Ten a year are needed of the piece that joins a soft flipper blade to its servo on a sand-crawling robot. Datum: the servo's axis at mid-depth of its case; x toward the blade's tip, z along the axis to the horn; mm.

- Servo case: 20 wide, 23 deep, nose at x 9.5 with R2 corners.
- Horn: face z 14.5, 16 across, four M2 holes on a 12 circle; screws 6 long, at most 3 deep in the horn.
- Case back: z −11.5, with a fixed bush, 5.92 across and 4.6 long under its flange.
- Blade: Shore 20A silicone from x 20 to 145. At x 20 it is 12.4 thick, from z −21 to +20; at x 50, 11.6 thick. It takes no ordinary glue and must come off by hand.
- Tape: PVC, 19 wide, wound over the root and the blade from x 14 to 52.
- Swing: −10° to +75°.
- Loads: 0.42 N m at stall; 2.4 N along z at the tip.
- Dry sand, full sun.

The blade can't be glued, so it has to be held by shape. A tongue, 30 mm long, 30 tall and 6 thick, runs into it and leaves at least 2.8 mm of silicone on each flank. Four half-round notches, 2.5 mm deep, let the rubber drop in, and the tape keeps it there. A sharp rim on a notch could start a tear in the bending blade. So the notches' shoulders are rounded to 2.5 mm, and a 2 mm round runs along the tongue's long edges, through the notches and about its end. The blade's designer is asked to give the mould's core the same rounds, and its notches the same places, at x 31 and 41; otherwise the rubber itself is cast with sharp inner corners.

Behind the tongue a solid root repeats the blade's own section, so the two run flush.

A fork takes the servo. Its web starts at x 13.5, clear of the nose corners' 13.0 mm sweep. One arm screws to the horn and the other runs on the bush, so the horn doesn't carry the tip load alone. At stall the horn arm's 11 × 3 mm neck bends at 420 ÷ 60.5 = 7 MPa.

It is a filament print in ASA, made on its side to keep arms, web and tongue in the layers. The bush's bore is reamed to 6 mm. ABS prints alike and is about as strong, but it grows brittle in months of full sun.

CAD program (FreeCAD, mm):

```python
"""Front connector, printed in ASA."""

import FreeCAD as App
import Part
from FreeCAD import Vector

M2_CLEAR = 2.3
LEAD_IN = 0.5
SERVO_D = 23
SERVO_FACE = SERVO_D / 2
HORN_TOP = 14.5
HORN_PCD = 12
PLATE, PLATE_R, FORK_W = 17, 4, 11
ARM_T = 3  # leaves 3 of an M2 x 6 screw in the horn, the most that the horn allows
FORK_TOP = HORN_TOP + ARM_T
WEB_IN = 13.5
NECK_R, WEB_R = 2, 1  # blends from the horn plate into its neck, and from the web into both arms
IDLER_GAP, IDLER_BOSS, IDLER_BORE = 0.3, 1, 6
FORK_BOTTOM = -SERVO_FACE - IDLER_GAP - IDLER_BOSS - ARM_T
FRONT_ROOT, FRONT_L = 20, 125
ROOT_HALF, ROOT_T, BLADE_EDGE = 20, 12.6, 2.5
FRONT_TIP_HALF, FRONT_TIP_T, FRONT_BELLY = 17, 9, (85, -25.5)
FRONT_TONGUE = 30
TONGUE_T, TONGUE_H, TONGUE_R, TONGUE_EDGE = 6, 30, 4, 2
LOCK_D, LOCK_AT, LOCK_PITCH = 5, 9, 10
LOCK_RIM = 2.5  # more than TONGUE_EDGE, so that the edges' round can run through the notches
HORN_HOLES = [(HORN_PCD / 2 * x, HORN_PCD / 2 * y) for x, y in ((0, 1), (0, -1), (1, 0), (-1, 0))]
TOL = 0.01


def block(x, y, z):
    """A box between three pairs of limits."""
    return Part.makeBox(x[1] - x[0], y[1] - y[0], z[1] - z[0], Vector(x[0], y[0], z[0]))


def rounds(spots, d, z):
    """Upright cylinders between two heights."""
    return [Part.makeCylinder(d / 2, z[1] - z[0], Vector(x, y, z[0])) for x, y in spots]


def both(half):
    return -half, half


CENTRE = [(0, 0)]


def fork(web_out):
    """The horn plate, web and idler arm that straddle a servo's nose."""
    back = -SERVO_FACE - IDLER_GAP
    arm_z = (HORN_TOP, FORK_TOP)
    arm_mid = sum(arm_z) / 2

    plate = block(both(PLATE / 2), both(PLATE / 2), arm_z)
    plate = plate.makeFillet(PLATE_R, [e for e in plate.Edges if abs(e.CenterOfMass.z - arm_mid) < TOL])

    neck = plate.fuse(block((0, web_out), both(FORK_W / 2), arm_z)).removeSplitter()
    neck = neck.makeFillet(NECK_R, [
        e for e in neck.Edges
        if abs(e.CenterOfMass.z - arm_mid) < TOL and PLATE / 2 - 1 < e.CenterOfMass.x < WEB_IN
    ])
    neck = neck.common(block((PLATE / 2 - PLATE_R, web_out + 1), both(PLATE), (HORN_TOP - 1, FORK_TOP + 1)))

    plate = plate.makeChamfer(LEAD_IN, [e for e in plate.Edges if abs(e.CenterOfMass.z - HORN_TOP) < TOL])

    web = block((WEB_IN, web_out), both(FORK_W / 2), (FORK_BOTTOM, HORN_TOP))

    r = FORK_W / 2
    start, end = Vector(0, r, FORK_BOTTOM), Vector(0, -r, FORK_BOTTOM)
    nose = Part.Arc(start, Vector(-r, 0, FORK_BOTTOM), end).toShape()
    sides = Part.makePolygon([end, Vector(web_out, -r, FORK_BOTTOM), Vector(web_out, r, FORK_BOTTOM), start])
    idler = Part.Face(Part.Wire([nose] + sides.Edges)).extrude(Vector(0, 0, ARM_T))

    part = plate.fuse([neck, web, idler]).removeSplitter()
    part = part.makeFillet(WEB_R, [
        e for e in part.Edges
        if abs(e.CenterOfMass.x - WEB_IN) < TOL and abs(e.CenterOfMass.y) < TOL
        and FORK_BOTTOM + ARM_T - TOL < e.CenterOfMass.z < HORN_TOP + TOL
        and abs(e.Length - FORK_W) < TOL
    ])

    # the idler's boss; its slope leads the fork onto the case
    boss = Part.makeCone(FORK_W / 2 - 0.2, FORK_W / 2 - 0.2 - IDLER_BOSS, IDLER_BOSS, Vector(0, 0, FORK_BOTTOM + ARM_T))
    part = part.fuse(boss)
    part = part.cut(
        rounds(HORN_HOLES, M2_CLEAR, arm_z)
        + rounds(CENTRE, 3.6, arm_z)
        + rounds(CENTRE, IDLER_BORE, (FORK_BOTTOM, back))
    ).removeSplitter()
    return part.makeChamfer(0.3, [
        e for e in part.Edges
        if isinstance(e.Curve, Part.Circle) and abs(e.Curve.Radius - IDLER_BORE / 2) < TOL
        and abs(e.CenterOfMass.z - FORK_BOTTOM) < TOL
    ])


def paddle():
    """A flipper from the fork's web to the tip, with the tip's corners left square."""
    tip = FRONT_ROOT + FRONT_L
    heel, toe = Vector(WEB_IN, -ROOT_T, -ROOT_HALF), Vector(tip, -ROOT_T, -FRONT_TIP_HALF)
    outline = Part.makePolygon([
        heel,
        Vector(WEB_IN, -ROOT_T, ROOT_HALF),
        Vector(tip, -ROOT_T, FRONT_TIP_HALF),
        toe,
    ])
    belly = Part.Arc(toe, Vector(FRONT_BELLY[0], -ROOT_T, FRONT_BELLY[1]), heel).toShape()
    side = Part.Face(Part.Wire(outline.Edges + [belly])).extrude(Vector(0, 2 * ROOT_T, 0))

    low = -2 * ROOT_HALF
    taper = Part.makePolygon([
        Vector(WEB_IN, -ROOT_T / 2, low),
        Vector(tip + 1, -FRONT_TIP_T / 2, low),
        Vector(tip + 1, FRONT_TIP_T / 2, low),
        Vector(WEB_IN, ROOT_T / 2, low),
        Vector(WEB_IN, -ROOT_T / 2, low),
    ])
    blade = side.common(Part.Face(taper).extrude(Vector(0, 0, 4 * ROOT_HALF)))
    return blade.makeFillet(BLADE_EDGE, [
        e for e in blade.Edges
        if WEB_IN + 1 < e.CenterOfMass.x < tip - 1 and abs(e.CenterOfMass.y) > 1
    ])


def tongue(root, length):
    """The tongue that a blade is stretched over. The silicone drops into the notches in its edges, and the tape keeps it there.
    Its end, its long edges and the notches' rims are rounded, so that the bending blade meets no sharp edge."""
    end = root + length
    part = block((root, end), both(TONGUE_T / 2), both(TONGUE_H / 2))
    notches = [
        Part.makeCylinder(LOCK_D / 2, 2 * TONGUE_T, Vector(end - LOCK_AT - k * LOCK_PITCH, -TONGUE_T, z), Vector(0, 1, 0))
        for k in range((length - LOCK_AT) // LOCK_PITCH)
        for z in both(TONGUE_H / 2)
    ]
    part = part.cut(notches).removeSplitter()
    part = part.makeFillet(LOCK_RIM, [
        e for e in part.Edges
        if abs(e.CenterOfMass.y) < TOL and root + 1 < e.CenterOfMass.x < end - 1
    ])
    part = part.makeFillet(TONGUE_R, [
        e for e in part.Edges
        if abs(e.CenterOfMass.y) < TOL and abs(e.CenterOfMass.x - end) < TOL
    ])
    return part.makeFillet(TONGUE_EDGE, [
        e for e in part.Edges
        if e.CenterOfMass.x > root + TOL and abs(e.CenterOfMass.y) > 1
    ])


def connector(root, length):
    stub = paddle().common(block((0, root), both(2 * ROOT_T), both(2 * ROOT_HALF)))
    return stub.fuse(fork(root)).fuse(tongue(root, length)).removeSplitter()


result = connector(FRONT_ROOT, FRONT_TONGUE)
Part.show(result)
```
